- 200,000 a year. The part clicks a drone's folding arm into its open and folded positions.
- Datum: the arm's pivot axis, x outward along the arm; z up from the arm's inner floor.
- It slides along x in a channel 5.6 mm wide and 3.2 mm high, from x 6.4 to 14.3. The channel's inner end has a slot 2.6 mm wide.
- The fixed ABS spigot has a radius of 5.4 mm and ends at z 3 with a 0.3 mm chamfer. Its two V notches have their apex 4.75 mm from the axis and flanks 35° off the tangent.
- A coil spring 3 mm across bears on the channel's outer end. It needs 6.5 mm of length in the notch, where it gives 8 N, and 11 N on the spigot's full radius.
- In assembly the arm is lowered over the spigot at any angle, and the part must get out of the way by itself.

Sliding on ABS under 8 to 11 N, unlubricated, suits acetal. At 200,000 a year it is moulded.

The channel is only 7.9 mm long and the spring needs 6.5 of it, so the plunger is a fork round the spring. Its legs are about 1 mm thick, and the spring pushes on the crossbar at x 7.8. The body is 5.4 x 3 mm, which leaves 0.1 mm each side.

The nose has a 0.8 mm radius and seats on both flanks of the notch, clear of its bottom, so the nose has no play there. Riding out moves it back 0.47 mm. The legs end 0.9 mm short of the channel's end, so they don't bottom.

The nose is coned over its lowest 0.95 mm, down to a radius of 0.25. As the arm is lowered, the spigot's chamfer meets that cone and pushes the plunger back. The gate is on a leg's end, away from the sliding faces.

The part in CadQuery (millimetres):

```python
"""Detent plunger. A fork round the spring, with its nose seated in the notch."""

import math
import cadquery as cq

NOTCH_APEX, NOTCH_FLANK, NOSE_R = 4.75, 35, 0.8
NOSE_LEAD_IN = (0.55, 0.95)  # in and up: the spigot pushes the plunger back as the arm is lowered, at any angle
PLUNGER_X = (6.55, 13.4)
PLUNGER_HALF = 2.7
PLUNGER_H = 3
SPRING_X = (7.8, 14.3)
SPRING_D = 3


def tan(degrees):
    return math.tan(math.radians(degrees))


def turned(profile, x=0, y=0):
    """A solid of revolution about an upright axis, from (radius, z)."""
    return cq.Workplane("XZ", origin=(x, y, 0)).polyline(profile).close().revolve(360, (0, 0), (0, 1))


def block(x, length, width):
    """A block of the plunger's height, from x along +x, centred across y."""
    return cq.Workplane("XY", origin=(x, 0, 0)).box(length, width, PLUNGER_H, centered=(False, True, False))


nose, (front, back) = NOTCH_APEX + NOSE_R * math.hypot(1, tan(NOTCH_FLANK)), PLUNGER_X
plunger = (
    block(front, back - front, 2 * PLUNGER_HALF)
    .edges("|Z")
    .fillet(0.3)
    .union(block(nose, front - nose + 0.5, 2 * NOSE_R))
    .cut(block(SPRING_X[0], back, SPRING_D + 0.3))
    .union(turned([(0, 0), (NOSE_R - NOSE_LEAD_IN[0], 0), (NOSE_R, NOSE_LEAD_IN[1]), (NOSE_R, PLUNGER_H), (0, PLUNGER_H)], nose))
)

result = plunger
```
